Air for a hand spray gun, at up to 6.8 bar, is switched by a cone-shaped valve head that must close on the rear edge of this housing, 15.5 mm inside the body's front face, around a 5 mm opening. From that face the body has a 10.2 mm recess 1.5 mm deep for an 8.5 x 1 O-ring, an M10 x 1 thread to 8.5 mm, a 9.0 mm bore to 12.2 mm and an 8.2 mm reamed bore to 16 mm; the opened air must leave sideways into a slot lying 7 to 12 mm deep. A 3 mm stem slides 8 mm through the middle, sealed by a soft ring 5.2 mm across and 2 mm long whose inner end lies 4 mm deep, under an M6 x 0.75 gland screw, and air at full pressure pushes the housing outward with about 50 N; 30,000 a year.

One turned part carries the seat, the stem guide and the gland, so the three share an axis. Brass C360 hexagon bar suits it: the 12 mm flats are already there, and the finished part is chromed.

A 5.5 mm M10 x 1 thread holds the 50 N easily. Its relief, 8.6 mm across, squeezes the O-ring in the 10.2 mm recess by 20 %. Behind the thread a 7 mm waist leaves a ring of space in the 9 mm bore, so the cross hole may point anywhere when the housing is tight. That 3 mm hole opens on both sides, 14.1 mm² against the 12.6 mm² left round the stem in the seat.

The 8.1 mm nose has a groove for a 6.5 x 1 O-ring, also squeezed by 20 %, which stops air going round the seat. From the front, a flat-bottomed M6 hole takes seal and gland screw, and a 3.1 mm hole passes the stem.

The model, in FreeCAD:

```python
"""Valve housing."""

from math import cos, radians, sin, tan

import FreeCAD as App
import Part
from FreeCAD import Vector

FITTING = (10, 1)
M6F = (6, 0.75)
VALVE_SEAL = (6.5, 1)
HOUSING_AF = 12
VALVE_HEX_L = 4
STEM_D = 3
VALVE_THREAD_L = 7
VALVE_SHOULDER = 12.2
VALVE_L = 15.5
VALVE_BORE = 8.2
WAIST_D, SEAT_D, VALVE_PORT_D, VALVE_PORT_AT, VALVE_SEAL_AT = 7, 5, 3, -9.7, -14
STEM_SEAL_AT = -4
GROOVE_W = 1.4
POINT = tan(radians(31))  # height over radius of a drill's point


def turned(*points):
    """Revolves a half section of (r, z) points."""
    section = [Vector(r, 0, z) for r, z in points]
    face = Part.Face(Part.makePolygon(section + section[:1]))
    return face.revolve(Vector(0, 0, 0), Vector(0, 0, 1), 360)


def rod(d, z0, z1, c1=0):
    """A round from z0 down to z1, with a chamfer at its lower end."""
    body = Part.makeCylinder(d / 2, z0 - z1 - c1, Vector(0, 0, z1 + c1))
    return body.fuse(Part.makeCone(d / 2 - c1, d / 2, c1, Vector(0, 0, z1))) if c1 else body


def stud(size, shoulder, tip):
    """An outside thread, with a relief at its shoulder and a chamfer at its tip."""
    d, pitch = size
    return rod(d - 1.4 * pitch, shoulder, tip).fuse(rod(d, shoulder - 1.5 * pitch, tip, 0.7 * pitch))


def hexagon(af, z0, z1):
    """A hexagon with chamfered corners."""
    r, c = af / 2 - 0.2, af / 10 + 0.2
    corner_r = af / 3 ** 0.5
    corners = [
        Vector(corner_r * cos(radians(a)), corner_r * sin(radians(a)), z0)
        for a in range(0, 360, 60)
    ]
    prism = Part.Face(Part.makePolygon(corners + corners[:1])).extrude(Vector(0, 0, z1 - z0))
    return prism.common(
        turned((0, z0), (r, z0), (r + c, z0 + c / 2), (r + c, z1 - c / 2), (r, z1), (0, z1))
    )


def groove(d, root, z0, z1):
    return rod(2 * d, z0, z1).cut(rod(root, z0, z1))


housing = (
    hexagon(HOUSING_AF, 0, VALVE_HEX_L)
    .fuse(stud(FITTING, 0, -VALVE_THREAD_L))
    .fuse(rod(WAIST_D, 0, -VALVE_L))
    .fuse(rod(VALVE_BORE - 0.1, -VALVE_SHOULDER - 0.2, -VALVE_L, 0.3))
    .cut(groove(VALVE_BORE, VALVE_SEAL[0] + 0.1, VALVE_SEAL_AT + GROOVE_W / 2, VALVE_SEAL_AT - GROOVE_W / 2))
)

# gland
gland_d = round((M6F[0] - M6F[1]) * 20) / 20
housing = (
    housing
    .cut(rod(gland_d, VALVE_HEX_L + 0.5, STEM_SEAL_AT))
    .cut(rod(M6F[0], VALVE_HEX_L + 0.5, STEM_SEAL_AT + 1.2))
)

# seat
seat_end = -VALVE_L + 8.5
housing = (
    housing
    .cut(turned(
        (0, -VALVE_L - 0.5),
        (SEAT_D / 2, -VALVE_L - 0.5),
        (SEAT_D / 2, seat_end),
        (0, seat_end + POINT * SEAT_D / 2),
    ))
    .cut(rod(STEM_D + 0.1, 0, -VALVE_L - 0.5))
)

# port
port = Part.makeCylinder(
    VALVE_PORT_D / 2,
    WAIST_D + 1,
    Vector(-WAIST_D / 2 - 0.5, 0, VALVE_PORT_AT),
    Vector(1, 0, 0),
)
housing = housing.cut(port)

result = housing.removeSplitter()
Part.show(result)
```
